- Needed: 300 a year, for the inner end of a drone's foam wing. It closes the core and bears on the pod's side wall.
- Datum: under the leading edge; a runs aft, h up from the wing's flat underside.
- Wing section: 181 mm long, 21.5 mm thick at most, 5 mm at the rear.
- Joiner socket: 8 mm tube at a 131, h 6.5.
- Incidence pin: 3 mm at a 36, h 4.
- Spar: carbon strip 1 mm wide and 5 mm high, at a 74.6, from h 2 to 7. It ends 0.45 mm past the core's end face. It crosses the rib 29.5° off square.
- Retaining screw: M3, from inside the pod, at a 76, h 24, which is above the wing's upper face.
- Load: the spar's end presses down with 20 N in a full pull at cruise.
- The rib has 1.5 mm of room between core and wall.

A flat profile with accurate holes suits laser-cut plywood, 1.5 mm thick to fill the room given. The outline is the wing's own section, so it closes the core almost flush. The core is swept and the rib is cut square, so the rib sits 0.75 × tan 29.5° = 0.42 mm ahead of the core's end face, a step that shows mainly at the leading edge.

The spar crosses aslant, so its slot is wider than the strip: 1/cos 29.5° + 1.5 × tan 29.5° + 0.2 = 2.2 mm. The 20 N bears on only about 1.15 × 0.45 mm, or 39 MPa, so the slot is filled with glue to spread it, and the seat is to be tested. Socket and pin get 0.1 mm of play for glue. The socket's hole leaves over 2 mm of wood above and below.

The screw lies above the wing, so an ear rises there, about 16 mm wide at the wing's face. It has a 4.2 mm hole for a knurled press nut. Two windows save weight, one ahead of the spar and one between spar and socket.

CAD program (CadQuery, mm):

```python
"""Root rib.

The origin is the brief's datum, at the middle of the thickness; x runs forward, so x = -a, and y is h.
Stations are measured aft of the pod's nose.
"""

import math
import cadquery as cq

BAY = 52  # between the side walls
PLATE = 1.5
TAB_PLAY = 0.2
PLAY = 0.1
PRESS_HOLE = 4.2
SPAN = 850
SWEEP = 29.5
APEX = 36  # station of the leading edge, carried on to the centre line
CHORD = 181.5  # fore and aft, from the leading edge to the hinge line
HINGE_GAP = 1
WING_Z = 37.5  # height of the flat underside
HINGE_Z = 5
LAND, FLAT = 170, 20  # aft of these the top is level for the tape, and the underside is flat
RIB = 1.5
FIN = 1
FILM = 0.04
LAND_Z = HINGE_Z - FILM
AEROFOIL = [
    (LAND, LAND_Z, LAND_Z), (153, 8.4, 8.3), (131, 12.9, 12.6), (109, 16.8, 16.2), (87, 19.6, 18.6), (65, 21.3, 19.6),
    (44, 21.4, 18.8), (22, 19.4, 15), (11, 16.9, 11.3), (5, 14.5, 8.2), (2, 12.6, 6.1), (0, 9.5, 3),
    (2, 6.3, 1.3), (5, 4.1, 0.7), (11, 1.5, 0.2), (FLAT, 0, 0),
]
RIB_WINDOWS = {"root": [(46, 70, 4, 17), (93, 122, 4, 12)], "tip": [(14, 38, 3.5, 10.5), (52, 78, 3.5, 15.5), (82, 108, 3.5, 13)]}  # distances aft and heights
SPAR_Y = 93
SPAR_Z = 2
SPAR_H = 5
SPAR_T = 1
JOINER = 183
JOINER_Z = 6.5
SOCKET_D = 8
PIN, PIN_Z, PIN_D = 88, 4, 3  # locating pin
EAR, EAR_Z, EAR_R, EAR_FOOT = 128, 61.5, 5, 28  # station and height of the screw that keeps a wing on
COS, TAN = (f(math.radians(SWEEP)) for f in (math.cos, math.tan))
WALL_FACE = BAY / 2 + PLATE
ROOT, TIP = WALL_FACE + RIB, SPAN / 2 - FIN - RIB
CORE_CHORD = CHORD - HINGE_GAP / 2 / COS


def spar_station(x):
    return APEX + CHORD + x * TAN - SPAR_Y / COS


def wing_section(x):
    """The closed outline of the section at x, in a rib's plane."""
    out = (x - ROOT) / (TIP - ROOT)
    nose = [row[0] for row in AEROFOIL].index(0)
    run = [math.copysign(math.sqrt(row[0]), k - nose) for k, row in enumerate(AEROFOIL)]
    points = [(-aft, root + (tip - root) * out) for aft, root, tip in AEROFOIL]
    return (
        cq.Workplane("XY")
        .spline(points, parameters=run)
        .lineTo(-CORE_CHORD, 0)
        .lineTo(-CORE_CHORD, LAND_Z)
        .close()
    )


def window(x0, x1, y0, y1, radius=4):
    return (
        cq.Workplane("XY", origin=((x0 + x1) / 2, (y0 + y1) / 2, 0))
        .rect(abs(x1 - x0), abs(y1 - y0))
        .extrude(RIB, both=True)
        .edges("|Z")
        .fillet(radius)
    )


def both_sides(points):
    """An outline that is symmetric about y, from its right half."""
    return points + [(-x, y) for x, y in points[::-1]]


GROOVES = [(JOINER, JOINER_Z, SOCKET_D), (PIN, PIN_Z, PIN_D)]  # station, height, width


def spar_opening(thickness):
    """Width of the slot in a rib that the spar passes aslant."""
    return SPAR_T / COS + thickness * TAN + TAB_PLAY


nose = APEX + (ROOT - RIB / 2) * TAN
ear_plane = cq.Workplane("XY", origin=(nose - EAR, EAR_Z - WING_Z, 0))
ear = (
    ear_plane.polyline(both_sides([(EAR_FOOT / 2, -2.5 * EAR_R), (0.75 * EAR_R, 0.6 * EAR_R)]))
    .close()
    .extrude(RIB / 2, both=True)
    .union(cq.Workplane("XY", origin=(nose - EAR, EAR_Z - WING_Z, 0)).circle(EAR_R).extrude(RIB / 2, both=True))
)
screw_hole = (
    cq.Workplane("XY", origin=(nose - EAR, EAR_Z - WING_Z, 0))
    .circle(PRESS_HOLE / 2)
    .extrude(RIB, both=True)
)
spar_slot = (
    cq.Workplane("XY")
    .center(nose - spar_station(ROOT - RIB / 2), SPAR_Z + SPAR_H / 2)
    .rect(spar_opening(RIB), SPAR_H + PLAY)
    .extrude(RIB, both=True)
)

rib = wing_section(ROOT).extrude(RIB / 2, both=True).union(ear).cut(screw_hole).cut(spar_slot)
for station, height, width in GROOVES:
    rib = rib.cut(
        cq.Workplane("XY")
        .center(nose - station, height)
        .circle((width + PLAY) / 2)
        .extrude(RIB, both=True)
    )
for front, rear, low, high in RIB_WINDOWS["root"]:
    rib = rib.cut(window(-front, -rear, low, high, 3))

result = rib
```
